A palletizing robot keeps its load level through rods that run parallel to its arms. This one links a pin on the frame to a pin at the elbow, 945 mm apart.

Heights are from the pins' seat faces. A thrust washer, 76 mm across, fills the first 5 mm. A sealed spherical roller bearing, 30 × 62 × 25, sits from 8 to 33 mm. A 45 mm locknut follows to 44 mm, and a 62 mm sealing cap must close the eye.

With the arm fully forward, the shoulder axis comes within 172 mm of the line between the pins, 246 mm from the lower pin. Round that axis, screw heads reach a radius of 161 mm and a height of 18 mm, and a cover reaches 140 mm and 47 mm.

The rod pushes and pulls with up to 6 kN, counting sudden stops. Outdoor-grade dust and water. Yearly need: 400.

A straight rod 56 mm wide would come within 144 mm of the shoulder axis and run into the screw heads. So the shank bows 80 mm away from it, which leaves 224 mm.

The bow adds bending: 6 kN × 80 mm = 480 N m. The shank is 56 × 30 mm with a flute 6 mm deep in each face, which takes weight from where it does least. The shank's middle also lies 10.5 mm further from the seat faces than the bearings' middle, which adds 6 kN × 10.5 mm = 63 N m across its 30 mm. Bending both ways and pull together give about 52 MPa, modest for ductile iron. Sand casting makes the bow, flutes and bosses in one piece, parted along the middle of the shank.

Each eye is 44 mm thick, enough to hold bearing, locknut and cap. A 3 mm lip stops the bearing on one side and a circlip on the other. Both bearings go in from the same face, so both seats are bored in one set-up, which fixes the 945 mm. The faces towards the washers are machined too.

The part in build123d (millimetres):

```python
"""Rear rod. z = 0 is the eyes' face towards the washers, 5 mm above the pins' seat faces; x runs from the lower pin to the upper one."""

import math
from functools import cache
from typing import NamedTuple
from build123d import *

PZ = (0, 0, 1)
NZ = (0, 0, -1)
PITCH = {3: 0.5, 4: 0.7, 5: 0.8, 6: 1, 8: 1.25, 10: 1.5, 12: 1.75, 16: 2, 24: 3}
DRAFT, STOCK, LEAD_IN = 1.5, 3, 0.8
TIGHT = 0.03  # a bore that takes a bearing's outer ring is N7
CLAMP_HOLE = 6.6  # for the screws that hold a casting on the machine's table


class Cut(NamedTuple):
    """Machined round features of one size. The points lie on the finished face, and way points out of the metal."""

    kind: str  # face, pocket, seat (H7), lead-in, spigot, groove, drill or tap
    way: tuple
    points: list
    d: float
    depth: float  # of a face: the height cleared above it
    other: float = 0  # the diameter that is open already; round a spigot, the diameter cleared
    fine: float = 0  # the pitch of a thread that isn't coarse
    sunk: float = 0  # the depth of the countersink on a drilled or tapped hole


def facing(point, way, x_dir=None):
    return Plane(point, x_dir=x_dir, z_dir=way).location


LOWER_L = 945
EYE_OD = 62
EYE_W = 25
EYE_T = 44
EYE_LIP = 3
EYE_THROAT = 54
CLIP_D, CLIP_T = 65, 2  # DIN 472 62 x 2
BOW, BOW_AT, REAR_ROD_MID = 80, 185, 26


def level(points, z):
    return [(x, y, z) for x, y in points]


def eye_cuts(floor):
    eyes = [(0, 0), (LOWER_L, 0)]
    return {
        "eye faces": Cut("face", PZ, level(eyes, EYE_T), 110, STOCK + 1),
        "bearing seats": Cut("seat", PZ, level(eyes, EYE_T), EYE_OD - TIGHT, EYE_T - floor, EYE_THROAT),
        "circlip grooves": Cut("groove", PZ, level(eyes, floor + EYE_W + CLIP_T + 0.15), CLIP_D, CLIP_T + 0.15),
        "thrust faces": Cut("face", NZ, level(eyes, 0), 110, STOCK + 1),
    }


def rod_clamps(length, slope=0):
    return {"clamp holes": Cut("drill", PZ, [(x, 85 * slope, EYE_T) for x in (85, length - 85)], CLAMP_HOLE, EYE_T)}


REAR_ROD_CUTS = {**eye_cuts(EYE_LIP), **rod_clamps(LOWER_L, BOW / BOW_AT)}


def belt(rolls):
    """The face inside a belt that runs anticlockwise round circles (x, y, r); a negative r is a hollow curve."""
    runs = []
    for (x0, y0, r0), (x1, y1, r1) in zip(rolls, rolls[1:] + rolls[:1]):
        angle = math.atan2(y1 - y0, x1 - x0) - math.acos((r0 - r1) / math.hypot(x1 - x0, y1 - y0))
        out = Vector(math.cos(angle), math.sin(angle))
        runs.append((Vector(x0, y0) + out * r0, Vector(x1, y1) + out * r1))
    edges = []
    for (a, b), (c, _) in zip(runs, runs[1:] + runs[:1]):
        edges += [Edge.make_line(a, b), Edge.make_tangent_arc(b, b - a, c)] if (c - b).length > 1e-6 else [Edge.make_line(a, b)]
    return Face(Wire(edges))


def outline(corners):
    """The face inside corners (x, y, radius), anticlockwise."""
    rolls, points = [], [Vector(x, y) for x, y, _ in corners]
    for before, at, after, (_, _, r) in zip(points[-1:] + points, points, points[1:] + points[:1], corners):
        a, b = (before - at).normalized(), (after - at).normalized()
        centre = at + (a + b) * (r / abs(a.cross(b).Z))
        rolls.append((centre.X, centre.Y, math.copysign(r, b.cross(a).Z)))
    return belt(rolls)


def slab(face, z0, z1, edge=0, mid=None, draft=DRAFT):
    """A sketch extruded from z0 to z1 with rounded edges, and with draft both ways from a parting at mid."""
    if mid is None:
        solid = Solid.extrude(Pos(0, 0, z0) * face, (0, 0, z1 - z0))
    else:
        halves = [Solid.extrude_taper(face, (0, 0, abs(z - mid)), draft) for z in (z0, z1) if z != mid]
        halves[0] = halves[0].mirror(Plane.XY) if z0 != mid else halves[0]
        solid = Pos(0, 0, mid) * (halves[0].fuse(halves[1]) if halves[1:] else halves[0]).solid()
    rims = [e for z in (z0, z1) if z != mid for e in solid.edges().filter_by_position(Axis.Z, z - 0.01, z + 0.01)]
    return solid.fillet(edge, rims) if edge else solid


def spun(profile):
    """A profile of (r, z) or (r, z, corner radius), anticlockwise, revolved about z."""
    return Solid.revolve(Plane.XZ * outline([(*p, 0)[:3] for p in profile]), 360, Axis.Z)


def boss(at, r, z0, z1, edge=0, mid=None):
    """A round boss along z with rounded edges, and with draft both ways from a parting at mid."""
    rim = [(r - (0 if mid is None else abs(z - mid) * math.tan(math.radians(DRAFT))), z, edge * (z != mid)) for z in (z0, z1)]
    waist = [(r, mid)] if mid is not None and z0 < mid < z1 else []
    return Pos(*at) * spun([(0, z0), rim[0], *waist, rim[1], (0, z1)])


def remove(*solids):
    add(list(solids), mode=Mode.SUBTRACT)


def blend(part, radius):
    """Rounds the inside corners where the last feature meets the piece."""
    fillet(part.edges(Select.NEW), radius)


def drill_point(d):
    return d / 2 / math.tan(math.radians(70))


def tap_drill(cut):
    """Diameter and depth of the hole under a thread."""
    pitch = cut.fine or PITCH[cut.d]
    return round(cut.d - pitch, 1), cut.depth + 3 * pitch


def machine(cuts):
    """Takes the machined features out of the piece that is being built."""
    shapes = []
    for cut in cuts.values():
        r, deep = cut.d / 2, -cut.depth
        mouth = [(r, -cut.sunk), (r + cut.sunk + 1, 1), (0, 1)] if cut.sunk else [(r, 1), (0, 1)]
        if cut.kind == "face":
            profile = [(0, 0), (r, 0), (r, cut.depth), (0, cut.depth)]
        elif cut.kind == "seat":
            profile = [(0, deep), (r, deep), (r, -LEAD_IN), (r + LEAD_IN, 0), (0, 0)]
        elif cut.kind == "lead-in":
            profile = [(0, deep), (r, deep), (r - deep, 0), (0, 0)]
        elif cut.kind == "spigot":
            profile = [(r, deep), (cut.other / 2, deep), (cut.other / 2, 0), (r - LEAD_IN, 0), (r, -LEAD_IN)]
        elif cut.kind == "drill":
            profile = [(0, deep - drill_point(cut.d)), (r, deep), *mouth]
        elif cut.kind == "tap":
            core, drilled = tap_drill(cut)
            profile = [(0, -drilled - drill_point(core)), (core / 2, -drilled), (core / 2, deep), (r, deep), *mouth]
        else:
            profile = [(0, deep), (r, deep), (r, 0), (0, 0)]
        shapes += [facing(point, cut.way) * spun(profile) for point in cut.points]
    remove(*shapes)


def eye_cores(length):
    return [boss((x, 0), EYE_THROAT / 2, -25, EYE_T + 25) for x in (0, length)]


def bowed(start, end_half, half, corner):
    """The outline of the rear rod's shank, from start to as far short of the other eye."""
    rise = BOW * start / BOW_AT
    left = [(BOW_AT, BOW + half, 150), (start, rise + end_half, corner), (start, rise - end_half, corner), (BOW_AT + 10, BOW - half, 120)]
    return outline(left + [(LOWER_L - x, y, r) for x, y, r in left[::-1]])


@cache
def rear_rod_casting():
    with BuildPart() as part:
        add(slab(bowed(0, 38, 28, 7), 11, 41, 4, REAR_ROD_MID))
        flute = slab(bowed(58, 23, 17, 8), 35, 42, 2, 42, 15)
        remove(flute, flute.mirror(Plane.XY.offset(REAR_ROD_MID)))
        add([boss((x, 0), 46, -STOCK, EYE_T + STOCK, 5, REAR_ROD_MID) for x in (0, LOWER_L)])
        blend(part, 5)
    return part.part


with BuildPart() as part:
    add(rear_rod_casting())
    remove(*eye_cores(LOWER_L))
    machine(REAR_ROD_CUTS)

result = part.part
```
